A toggle latch holds the front hood of a farm machine shut. The latch sits on the hood and hooks on a keeper on the frame rail below, but the hood's face is 18 mm further back than the rail's. Something has to bring the latch forward.

- The latch's base is 63 high and 22 wide. It has two holes for 4 mm blind rivets, 50 apart, on its centreline; the lower one is 7 above its bottom edge.
- Its back must lie in the plane of the rail's face.
- The hood's face is flat, upright steel sheet, 1.5 thick, and can be welded to.
- The latch pulls down with up to 250 N when the hood shakes, along a line 10 mm in front of its back.
- Air slots begin 66 mm to each side of the latch's centreline. Another, 88 wide and 10 high, crosses the centreline above the latch; its lower edge is 62.5 above the bottom edge of the latch's base. All should stay open.
- Outdoors; coated together with the hood. 100 a year.

A small channel, open toward the hood, bridges the 18 mm step. Its web carries the latch, and the edges of its two flanges are welded to the hood's sheet. It is laser-cut from 1.9 mm DC01 and bent twice, so it welds and coats like the hood.

It is 30 wide and 64 high, just more than the latch's base, and so leaves the air slots on both sides open. Its top 1.5 mm stands over the slot above, where square flanges would cover 6 mm² of some 860, too little to matter. But there is no sheet to weld to there, so the flanges' top corners are bevelled by 4 mm: the edges to be welded run from the bottom edge up to 60 only, and end 2.5 mm short of the slot. The flanges make it 18 deep, which puts the web's outer face level with the rail.

The pull acts 28 mm in front of the welds: 250 N × 28 mm = 7 N m. Over the 60 mm of weld that is a couple of only 117 N, which thin sheet can take.

Two 4.2 mm holes, 50 apart, take the rivets. Behind the web there are 16 mm of room for their blind ends.

The part in FreeCAD (millimetres):

```python
"""Latch bracket. Brings the hood's latch flush with the rail.
x points down and z forward; the origin is at the bottom edge of the latch's base, in the plane of the rail's face."""

import FreeCAD as App
import Part
from FreeCAD import Vector

HULL_T = 1.9
BEND_R = 2.5
HALF_L = 990
HOOD_Y = 972
LATCH_HOLES = (-57, -7)
RIVET_HOLE = 4.2
X = Vector(1, 0, 0)


def drill(shape, d, spots, depth=30):
    """Holes at spots of the XY plane, reaching depth to both sides of it."""
    return shape.cut([Part.makeCylinder(d / 2, 2 * depth, Vector(x, y, -depth)) for x, y in spots])


def rounded(half_w, bottom, top, r):
    """A block from the bracket's upper end to x = 0, with its two front edges along x rounded."""
    box = Part.makeBox(-start, 2 * half_w, top - bottom, Vector(start, -half_w, bottom))
    edges = [e for e in box.Edges
             if abs(e.CenterOfMass.z - top) < 1e-4 and abs(e.tangentAt(e.FirstParameter).dot(X)) > 0.99]
    return box.makeFillet(r, edges)


LATCH_SPOTS = [(x, 0) for x in LATCH_HOLES]

depth = HALF_L - HOOD_Y
start = LATCH_HOLES[0] - 7
bracket = rounded(15, -depth, 0, BEND_R + HULL_T).cut(rounded(15 - HULL_T, -depth - 5, -HULL_T, BEND_R))
bracket = drill(bracket, RIVET_HOLE, LATCH_SPOTS, depth=3)
corners = [e for e in bracket.Edges
           if abs(e.CenterOfMass.x - start) < 1e-4 and abs(e.CenterOfMass.z + depth) < 1e-4]
bracket = bracket.makeChamfer(4, corners)  # the welded edges end short of the air slot above

result = bracket
Part.show(result)
```
